Air from one hose has to reach five finger tubes on a powered glove, and this part shares it out. Take the front face of the ABS lid it is joined to as datum. The lid has a locating rib, a rounded slot shape 41.1 x 5.1 mm and 1.2 mm high. The tubes are polyurethane, 5 mm outside and 3 mm bore, and leave straight ahead through holes 9 mm apart in a wall 18 mm away. The housing leaves 52 x 13 mm around the part. It must be airtight for good from -50 to +110 kPa, and no tube may slip off when the hose is tugged with 20 N, even if one tube takes it all. 20,000 are needed each year.

Five outlets in a row suggest one long chamber, so the body is a rounded slot shape 44 x 8 mm with 1.3 mm walls, open toward the lid. The opening, 41.4 x 5.4 mm, takes the lid's rib with 0.15 mm a side.

For a lasting seal I weld it ultrasonically. A ridge 0.4 mm high with a 45 degree outer flank runs round the rim and melts into the lid, and ABS on ABS welds well.

Each outlet is a 6 mm barb with a 3.3 mm shank and two teeth of 3.9 mm, so the teeth stretch the tube's bore by 0.9 mm. If one tube takes all 20 N, the shank's root, about 7 mm² round its bore, sees 2.8 MPa. The grip itself must be proved by pull tests.

The barbs end 14 mm from the datum, 4 mm short of the wall, so tubes go on before the housing slides over them. Bores taper from 1.4 mm at the chamber to 1.3 mm at the tip for moulding pins.

The part in build123d (millimetres):

```python
"""Splitter. The tubes leave toward +x; the lid's front face, the datum, is at x = 14.5."""

from build123d import *

DRAFT = 1
FINGERS = {
    "thumb": ((37.5, -56, 83), (-38, -29, 50), ("Root", "Short", "Tip"), ("Medium", "Long"), (7, 4, -5), 0, (45, 60)),
    "index": ((61.5, -21.5, 99.5), (-10, 0, 18), ("Root", "Long", "Short", "Tip"), ("Short", "Medium", "Long"), (-5, 2, 3, -6), 0, (50, 55, 55)),
    "middle": ((64, 1.5, 105), (-7, 2, 11), ("Root", "Long", "Short", "Tip"), ("Short", "Long", "Long"), (7, 6, 9, 6), 0, (50, 55, 55)),
    "ring": ((55, 22.5, 102.5), (-5, 7, -8), ("Root", "Long", "Short", "Tip"), ("Short", "Medium", "Medium"), (7, 8, 8, 4), 0, (50, 55, 55)),
    "little": ((61.5, 39.5, 98.5), (18, 3, -23), ("Root", "Short", "Tip"), ("Medium", "Medium"), (11, 8, 9), 10, (55, 60)),
}
TUBE_BORE = 3
BARB_GRIP = 0.3
BARB_STEP = 0.2
GLOVE_BARB_D = 3.9  # the glove's tubes sit on two high teeth, meant to hold them when the hose is tugged
PORT_PITCH = 9
LID_X = 13
LID_T = 1.5
PLENUM_L = 8
PLENUM_H = 8
PLENUM_WALL = 1.3
OUTLET_L = 6
WELD_RIDGE = 0.4


def spun(outline, plane=Plane.XY, mode=Mode.ADD):
    """Revolves an outline of (length, radius) about the plane's x."""
    with BuildSketch(plane) as section:
        Polygon(*outline, align=None)
    return revolve(section.sketch, Axis(plane.origin, plane.x_dir), mode=mode)


def barb(start, length, bore):
    """Outline of a barb for a tube of that bore, from its root to its tip; the length may be negative."""
    r = (bore + BARB_GRIP) / 2
    return [(start, r), (start + 0.55 * length, r), (start + 0.55 * length, r + BARB_STEP), (start + length, r - 0.1)]


def glove_barb(start, length):
    """The same for the glove's tubes, which a tug at the hose can reach."""
    root, *_, tip = barb(start, length, TUBE_BORE)
    return [root, *[(start + share * length, r) for share in (0.3, 0.6) for r in (root[1], GLOVE_BARB_D / 2)], tip]


def port_y(finger):
    return (list(FINGERS).index(finger) - 2) * PORT_PITCH


start = LID_X + LID_T
front = start + PLENUM_L
with BuildPart() as splitter:
    with BuildSketch(Plane.YZ.offset(start + WELD_RIDGE)):
        SlotCenterToCenter(4 * PORT_PITCH, PLENUM_H)
    extrude(amount=PLENUM_L - WELD_RIDGE, taper=DRAFT)
    with BuildSketch(Plane.YZ.offset(start + WELD_RIDGE)):  # the ridge melts down in the ultrasonic weld, but is drawn as moulded
        SlotCenterToCenter(4 * PORT_PITCH, PLENUM_H - 2 * PLENUM_WALL + 1.3)
    extrude(amount=-WELD_RIDGE, taper=45)
    for finger in FINGERS:
        row = Plane((0, port_y(finger), 0))
        spun([(front, 0), *glove_barb(front, OUTLET_L), (front + OUTLET_L, 0)], row)
        spun([(start, 0), (start, 0.75), (front + OUTLET_L, 0.65), (front + OUTLET_L, 0)], row, Mode.SUBTRACT)
    with BuildSketch(Plane.YZ.offset(start)):
        SlotCenterToCenter(4 * PORT_PITCH, PLENUM_H - 2 * PLENUM_WALL)
    extrude(amount=PLENUM_L - PLENUM_WALL, taper=DRAFT, mode=Mode.SUBTRACT)

result = splitter.part
```
